This piece carries a robot arm's waist drive. Measure from floor and waist axis, x forward.

Floor, a steel plate: four M16 on a 260 mm square; two 12 mm pins at x 100, y ±132. The reducer's carrier sits at z 80: pilot 130, nine M10 threads on a 100 circle (at 0°, 120°, 240° and 24° either side of each), screwed from below, with a 10 mm pin at x 32. The turret's underside turns at z 152; a seal for a 277 bore, 4 deep, runs on it. An upright connector plate, 234 × 116, meets x −255, centred at z 65, on eight M5. A stop with a 44 × 64 foot sinks 14 into a deck at z 130, x −174, on four M8, 22 × 42 apart. Twelve leads roll between radii 100 and 132. Their clip takes an M6 at x −102, z 54, and an earth screw an M4 at x −228, y −88, z 33. The reducer's grease leaves by an M10×1 plug in the drum's side at x −54, y 129, z 70. A 5 mm pin in the drum's front at z 138 sets the waist's zero; edges at x 153 and y −153 set the robot square. The drives put in 1,500 N m at peak, turning or tilting. IP54; 3,000 a year.

Square to a side, the tilting peak pulls two anchors with 1,500 / 0.26 / 2 = 2.9 kN each; with the arm over a corner, one takes 1,500 / 0.368 = 4.1 kN. That is little for M16, so stiffness and cost decide. I choose grey iron, sand-cast on one core: cheap, well damped, and no hard tooling at 3,000 a year.

A hollow pedestal with walls of nearly 11 mm stands in the middle. Its 22 mm top web takes the carrier in a 3 mm deep pilot, and the room below is open to the floor so that a wrench reaches the nine screws. The pin's hole is a short radial slot, so pilot and pin don't fight.

Round it stands a drum with a 273 bore, which leaves about 64 mm for the rolling leads; its top is bored to 277 for the seal. The drum runs into a rear box with 8 mm walls that ends at the connector plate. Under the stop I leave a solid boss 40 deep for the threads. The foot is 16 thick, spot-faced to 15 at the anchors.

CAD program (FreeCAD, mm):

```python
"""Base."""

import math
import FreeCAD as App
import Part
from FreeCAD import Vector


def shift(x, y, z=0):
    return App.Placement(Vector(x, y, z), App.Rotation())


def spin(angle):
    return App.Placement(Vector(), App.Rotation(Vector(0, 0, 1), angle))


HERE, DOWN = App.Placement(), App.Placement(Vector(), App.Rotation(Vector(1, 0, 0), 180))
LEFT = App.Placement(Vector(), App.Rotation(Vector(1, 0, 0), -90))
AHEAD = App.Placement(Vector(), App.Rotation(Vector(1, 1, 1), 120))  # z along +x
BEHIND = AHEAD * DOWN  # z along -x
STOCK = 2  # machining stock on cast faces
LEAD_IN = 0.5
DRAFT_ANGLE = 1.5
DRAFT = math.tan(math.radians(DRAFT_ANGLE))
PITCH = {3: 0.5, 4: 0.7, 5: 0.8, 6: 1, 8: 1.25, 10: 1.5, 12: 1.75, 16: 2}
CLEAR = {3: 3.4, 4: 4.5, 5: 5.5, 6: 6.6, 8: 9, 10: 11, 16: 18}
DRILL_POINT = 140
ZERO_PIN, ZERO_DEPTH = 5, 6  # H7 holes on both sides of waist, shoulder, elbow and roll take one pin when the encoder is set


def polar(r, angle, x=0, y=0):
    return x + r * math.cos(math.radians(angle)), y + r * math.sin(math.radians(angle))


def ring(circle, count, first=0, x=0, y=0):
    """Points evenly spaced on a bolt circle."""
    return [polar(circle / 2, first + 360 * k / count, x, y) for k in range(count)]


def corners(x0, x1, y0, y1, r):
    """The four circles of a rounded rectangle."""
    return [(x1 - r, y0 + r, r), (x1 - r, y1 - r, r), (x0 + r, y1 - r, r), (x0 + r, y0 + r, r)]


def grid(size, x=0, y=0):
    """The four corners of a hole pattern."""
    return [(x + i * size[0] / 2, y + j * size[1] / 2) for i in (-1, 1) for j in (-1, 1)]


def filleted(points):
    """The circles that round the corners (x, y, radius) of a counter-clockwise polygon; a hollow corner gets a negative radius."""
    circles = []
    for a, (x, y, r), c in zip(points[-1:] + points, points, points[1:] + points[:1]):
        before, after = math.atan2(y - a[1], x - a[0]), math.atan2(c[1] - y, c[0] - x)
        bend = (after - before + math.pi) % (2 * math.pi) - math.pi
        r = math.copysign(r, bend)
        reach, way = r / math.cos(bend / 2), before + bend / 2 + math.pi / 2
        circles.append((x + reach * math.cos(way), y + reach * math.sin(way), r))
    return circles


LARGE = dict(carrier=130, face=50, out_circle=100, out_m=10, out_spread=24, dowel=(10, 20), dowel_r=32)
CARRIER_PILOT = 3
DOWEL_SLIDE = 0.5  # the pilot centres the carrier; its dowel only clocks it, in a slot that leaves this much each way along the radius
WAIST_SEAT = 130
PLUG_M, PLUG_PITCH, PLUG_HEAD, PLUG_L = 10, 1, 14, 8  # DIN 908 M10x1
FOOT, FOOT_T, FOOT_CORNER = 300, 16, 16
ANCHOR_SQUARE = 260
ANCHOR_SEAT = 15
ANCHORS = [(x * ANCHOR_SQUARE / 2, y * ANCHOR_SQUARE / 2) for x in (-1, 1) for y in (-1, 1)]
DOWELS, DOWEL_D = [(100, 132), (100, -132)], 12
FIXTURE_HOLES, FIXTURE_D = ring(180, 6, 30), 8  # they hold the casting on the mill; the floor plate closes them
DATUM_PAD, DATUM_AT = 60, 153  # reference edges for setting the robot square
DRUM_R, DRUM_TOP, DRUM_BORE, FLOOR_T = 143, 147, 273, 16
DRUM_SEAL = (269, 277, 4)  # its lip runs on the underside of the turret's skirt
PEDESTAL_R, PEDESTAL_ROOM, PEDESTAL_T = 73, 124, 22
RIB_X, RIB_HALF, RIB_TOP, BASE_CLIP_Z = -102, 11, 64, 33  # behind the pedestal: it carries the harness clip
OUTLET_AT = (-54, 129, 70)  # the waist's grease outlet, on the drum's far side; its channel runs in a cast bar where the harness loop never lies
DRUM_BLEND = 9  # between drum and foot
BOX_REAR, BOX_HALF, BOX_TOP, BOX_WALL = -255, 130, 130, 8
BOX_PLAN = filleted([(-90, -100, 12), (-90, 100, 12), (-168, 100, 20), (-200, BOX_HALF, 16), (BOX_REAR - 3, BOX_HALF, 12), (BOX_REAR - 3, -BOX_HALF, 12),
                     (-200, -BOX_HALF, 16), (-168, -100, 20)])
PANEL = shift(BOX_REAR, 0, BOX_TOP / 2) * BEHIND  # the connector plate's face
PANEL_WINDOW = corners(-102, 102, -43, 43, 10)
PANEL_SCREWS = [(x, y) for x in (-109, -36, 36, 109) for y in (-50, 50)]
EARTH_BOSS = (-228, -88, 33)
EARTH_SEAT_D = 20
STOP_X = -174
STOP_SIZE = (44, 64, 31)
STOP_SINK = 14
STOP_SCREWS, STOP_BOSS = grid((22, 42)), (40, 40)  # the boss under it: half its width, its depth
WAIST_ZERO_Z, WAIST_ZERO_BOSS = 138, (131.5, 7, 131, 142.5)  # the boss inside the drum: x, half its width, z from and to
CLIP_SCREW_X = 21
CLIP_THREAD = 10


def spots(at, points, z=0):
    return [at * shift(x, y, z) for x, y in points]


def turn(profile, at=HERE):
    """Revolves a profile of (r, z) or (r, z, corner radius) about the z axis of a place."""
    points = [Vector(-p[0], 0, p[1]) for p in profile]  # the seam lies on the -x side
    edges, ends = [], []
    for before, p, corner, after in zip(points[-1:] + points, profile, points, points[1:] + points[:1]):
        if len(p) == 3:
            a, b = (before - corner).normalize(), (after - corner).normalize()
            half, way = a.getAngle(b) / 2, (a + b).normalize()
            reach = p[2] / math.tan(half)
            start, end = corner + a * reach, corner + b * reach
            edges.append(Part.Arc(start, corner + way * (p[2] / math.sin(half) - p[2]), end).toShape())
            ends.append((start, end))
        else:
            ends.append((corner, corner))
    for here, following in zip(ends, ends[1:] + ends[:1]):
        edges.append(Part.LineSegment(here[1], following[0]).toShape())
    face = Part.Face(Part.Wire(Part.sortEdges(edges)[0]))
    return face.revolve(Vector(0, 0, 0), Vector(0, 0, 1), 360).transformed(at.toMatrix())


def block(x0, x1, y0, y1, z0, z1, at=HERE, radius=0):
    if radius:
        return prism(corners(x0, x1, y0, y1, radius), z0, z1, at)
    return Part.makeBox(x1 - x0, y1 - y0, z1 - z0, Vector(x0, y0, z0)).transformed(at.toMatrix())


def outline(circles, z=0.0, grow=0.0):
    """The counter-clockwise line that wraps circles (x, y, r) like a belt; a negative r is a hollow corner."""
    circles = [(Vector(x, y, z), r + grow) for x, y, r in circles]
    normals = []
    for (a, ra), (b, rb) in zip(circles, circles[1:] + circles[:1]):
        normals.append(math.degrees(math.atan2((b - a).y, (b - a).x) - math.acos((ra - rb) / (b - a).Length)))
    edges = []
    for k, (centre, r) in enumerate(circles):
        start, end = normals[k - 1], normals[k]
        sweep = (end - start) % 360 if r > 0 else -((start - end) % 360)
        after, r_after = circles[(k + 1) % len(circles)]
        edges.append(Part.Arc(*(centre + Vector(*polar(r, start + sweep * t), 0) for t in (0, 0.5, 1))).toShape())
        edges.append(Part.LineSegment(centre + Vector(*polar(r, end), 0), after + Vector(*polar(r_after, end), 0)).toShape())
    return Part.Wire(edges)


def prism(circles, z0, z1, at=HERE, grow=0.0):
    return Part.Face(outline(circles, z0, grow)).extrude(Vector(0, 0, z1 - z0)).transformed(at.toMatrix())


def layers(circles, levels, at=HERE):
    """Lofts an outline through levels (z, grow): a drafted or crowned wall."""
    return Part.makeLoft([outline(circles, z, grow) for z, grow in levels], True, True).transformed(at.toMatrix())


def drilled(places, d, depth, counterbore=None, above=0.0):
    """Holes down from each place; a counterbore is (diameter, depth)."""
    mouth = [(counterbore[0] / 2, above), (counterbore[0] / 2, -counterbore[1]), (d / 2, -counterbore[1])] if counterbore else [(d / 2, above)]
    profile = [(0, above), *mouth, (d / 2, -depth), (0, -depth - point(d))]
    return Part.makeCompound([turn(profile, at) for at in places])


def point(d):
    return d / 2 / math.tan(math.radians(DRILL_POINT / 2))


def tapped(places, m, depth, pitch=None):
    """Blind metric threads; the core hole goes three pitches deeper."""
    pitch = pitch or PITCH[m]
    return drilled(places, m - pitch, depth + 3 * pitch, (m, depth))


def faced(at, d, height=STOCK + 2):
    return Part.makeCylinder(d / 2, height).transformed(at.toMatrix())


def bored(at, steps):
    """A stepped bore down from a face: (diameter, depth), with a lead-in at the mouth and at each step marked True."""
    profile, top = [(0, 0)], 0
    for k, (d, depth, *lead) in enumerate(steps):
        profile += [(d / 2 + LEAD_IN, -top), (d / 2, -top - LEAD_IN)] if lead or k == 0 else [(d / 2, -top)]
        profile.append((d / 2, -depth))
        top = depth
    return turn(profile + [(0, -top)], at)


def slots(places, d, slide, z0, z1):
    return Part.makeCompound([prism([(-slide, 0, d / 2), (slide, 0, d / 2)], z0, z1, at) for at in places])


WAIST_UNIT = shift(0, 0, WAIST_SEAT) * DOWN * spin(180)
PEDESTAL_Z = WAIST_SEAT - LARGE["face"]


def carrier_holes(size):
    """Three screws in each of the carrier's three posts."""
    return [polar(size["out_circle"] / 2, post + size["out_spread"] * k) for post in (60, 180, 300) for k in (-1, 0, 1)]


def carrier_dowel(size):
    """One pin clocks the carrier; half of it stands in each part."""
    return [polar(size["dowel_r"], 180)]


def dowel_hole(dowel):
    return dowel[0], dowel[1] / 2 + 1


def dowel_slot(places, dowel):
    """A short slot along the x of each place; the drill that opens it goes 2 deeper."""
    d, depth = dowel_hole(dowel)
    return drilled(places, d - 0.5, depth + 2).fuse(slots(places, d, DOWEL_SLIDE, -depth, 0))


def drum_blend():
    foot, top = DRUM_R + (DRUM_TOP - FOOT_T) * DRAFT, FOOT_T + 2 * DRUM_BLEND
    blend = turn([(0, FOOT_T - 1), (foot + 2 * DRUM_BLEND, FOOT_T - 1), (foot + 2 * DRUM_BLEND, FOOT_T - 0.2), (foot, FOOT_T + 0.2, DRUM_BLEND), (foot - 1, top), (0, top)])
    return blend.common(layers(corners(-FOOT / 2, FOOT / 2, -FOOT / 2, FOOT / 2, FOOT_CORNER), [(FOOT_T - 1, -2), (top, -2.6)]))


def base_form():
    form = layers(corners(-FOOT / 2, FOOT / 2, -FOOT / 2, FOOT / 2, FOOT_CORNER), [(-STOCK, 0.4), (FOOT_T - 2, 0), (FOOT_T, -2)])
    parts = [drum_blend(), layers(corners(-215, -120, 3 - BOX_HALF, BOX_HALF - 3, 6), [(-STOCK, 0.4), (FOOT_T - 4, 0)])]
    for way in (0, -90):
        parts.append(layers(corners(FOOT / 2 - 12, DATUM_AT + STOCK, -DATUM_PAD / 2, DATUM_PAD / 2, 2), [(-STOCK, 0.3), (FOOT_T - 4, 0)], spin(way)))
    parts.append(turn([(0, 1), (DRUM_R + DRUM_TOP * DRAFT, 1), (DRUM_R, DRUM_TOP), (0, DRUM_TOP)]))
    parts.append(layers(BOX_PLAN, [(-STOCK, 1.6), (BOX_TOP - 3, -1), (BOX_TOP, -4)]))
    for part in parts:
        form = form.fuse(part)
    roof = PEDESTAL_Z - PEDESTAL_T - STOCK
    hollow = turn([(0, -STOCK - 1), (PEDESTAL_ROOM / 2 + 2, -STOCK - 1), (PEDESTAL_ROOM / 2, roof), (0, roof)])
    return form.removeSplitter().cut(hollow)


def base_room():
    top = PEDESTAL_Z + CARRIER_PILOT + STOCK
    room = prism(BOX_PLAN, FLOOR_T, BOX_TOP - BOX_WALL, grow=-BOX_WALL)
    room = room.cut(block(BOX_REAR - 5, BOX_REAR + 14, -BOX_HALF, BOX_HALF, 0, BOX_TOP))
    room = room.cut(block(STOP_X - 34, -130, -STOP_BOSS[0], STOP_BOSS[0], BOX_TOP - STOP_BOSS[1], BOX_TOP, radius=8))
    room = room.fuse(prism(PANEL_WINDOW, -20, 8, PANEL))
    room = room.fuse(turn([(0, top), (PEDESTAL_R - 1, top), (PEDESTAL_R + 1, FLOOR_T, 5), (DRUM_BORE / 2 + 2, FLOOR_T), (DRUM_BORE / 2, DRUM_TOP + 5), (0, DRUM_TOP + 5)]))
    room = room.removeSplitter()
    room = room.cut(block(RIB_X, -PEDESTAL_R + 8, -RIB_HALF, RIB_HALF, 0, RIB_TOP, radius=2))
    room = room.cut(block(-RIB_HALF, RIB_HALF, -RIB_HALF, RIB_HALF, -OUTLET_AT[1], 12, OUTLET, 6))
    room = room.cut(prism([(0, 0, 7), (0, EARTH_BOSS[2] - 8, 8)], -14, STOCK, EARTH_SEAT))
    x, half, low, high = WAIST_ZERO_BOSS
    return room.cut(block(x, DRUM_R, -half, half, low, high, radius=3))


PEDESTAL_TOP = shift(0, 0, PEDESTAL_Z + CARRIER_PILOT)
PEDESTAL_UNDER = shift(0, 0, PEDESTAL_Z - PEDESTAL_T) * WAIST_UNIT * shift(0, 0, WAIST_SEAT)
STOP, STOP_THREAD = shift(STOP_X, 0, BOX_TOP - STOP_SINK), 16
STOP_POCKET = corners(-STOP_SIZE[0] / 2 - 5, STOP_SIZE[0] / 2 + 5, -STOP_SIZE[1] / 2 - 0.05, STOP_SIZE[1] / 2 + 0.05, 5)
DRUM_MOUTH, DRUM_SEAL_BORE = shift(0, 0, DRUM_TOP), [DRUM_SEAL[1:]]
OUTLET, OUTLET_SINK, OUTLET_L = shift(*OUTLET_AT) * LEFT, 10, 122
OUTLET_WELL, OUTLET_WELL_SIZE = shift(OUTLET_AT[0], OUTLET_AT[1] - OUTLET_L - 1, PEDESTAL_Z), (10, PEDESTAL_Z - OUTLET_AT[2] + 5)  # under one of the carrier's three windows
EARTH_SEAT = shift(*EARTH_BOSS) * BEHIND
PEDESTAL_DOWEL = [at * DOWN for at in spots(WAIST_UNIT, carrier_dowel(LARGE), LARGE["face"])]
DRUM_ZERO = shift(DRUM_R + 1, 0, WAIST_ZERO_Z) * AHEAD
CLIP_SEAT = shift(RIB_X, 0, BASE_CLIP_Z) * BEHIND * spin(-90)
CLIP_SCREW = CLIP_SEAT * shift(CLIP_SCREW_X, 0, 0)

base = base_form().cut(base_room())
cuts = [
    block(-FOOT, FOOT, -FOOT, FOOT, -STOCK - 1, 0),
    faced(PEDESTAL_UNDER, PEDESTAL_ROOM - 4),
    faced(PEDESTAL_TOP, 2 * PEDESTAL_R + 4),
    bored(PEDESTAL_TOP, [(LARGE["carrier"], CARRIER_PILOT)]),
    drilled(spots(PEDESTAL_UNDER, carrier_holes(LARGE)), CLEAR[LARGE["out_m"]], PEDESTAL_T + 1),
    dowel_slot(PEDESTAL_DOWEL, LARGE["dowel"]),
    drilled([DRUM_ZERO], ZERO_PIN, ZERO_DEPTH + 1),
    drilled([OUTLET_WELL], *OUTLET_WELL_SIZE),
    faced(OUTLET, PLUG_HEAD + 3, OUTLET_SINK),
    drilled([OUTLET], PLUG_M - PLUG_PITCH, OUTLET_L, (PLUG_M, PLUG_L + 2)),
    tapped([CLIP_SCREW], 6, CLIP_THREAD),
    faced(EARTH_SEAT, EARTH_SEAT_D),
    tapped([EARTH_SEAT], 4, 7),
    bored(DRUM_MOUTH, DRUM_SEAL_BORE),
    drilled(spots(HERE, ANCHORS, FOOT_T + 1), CLEAR[16], FOOT_T + 2, (32, FOOT_T + 1 - ANCHOR_SEAT)),
    drilled(spots(HERE, DOWELS, FOOT_T + 1), DOWEL_D, FOOT_T + 2),
    drilled(spots(HERE, FIXTURE_HOLES, FLOOR_T + 1), FIXTURE_D, FLOOR_T + 2),
]
for way in (0, -90):
    cuts.append(block(DATUM_AT, DATUM_AT + 5, -DATUM_PAD, DATUM_PAD, -1, FOOT_T, spin(way)))
cuts += [
    block(-BOX_HALF - 5, BOX_HALF + 5, -BOX_TOP, BOX_TOP, 0, 8, PANEL),
    tapped(spots(PANEL, PANEL_SCREWS), 5, 10),
    prism(STOP_POCKET, 0, STOP_SINK + 1, STOP),
    tapped(spots(STOP, STOP_SCREWS), 8, STOP_THREAD),
]
for tool in cuts:
    base = base.cut(tool)

result = base.removeSplitter()
Part.show(result)
```
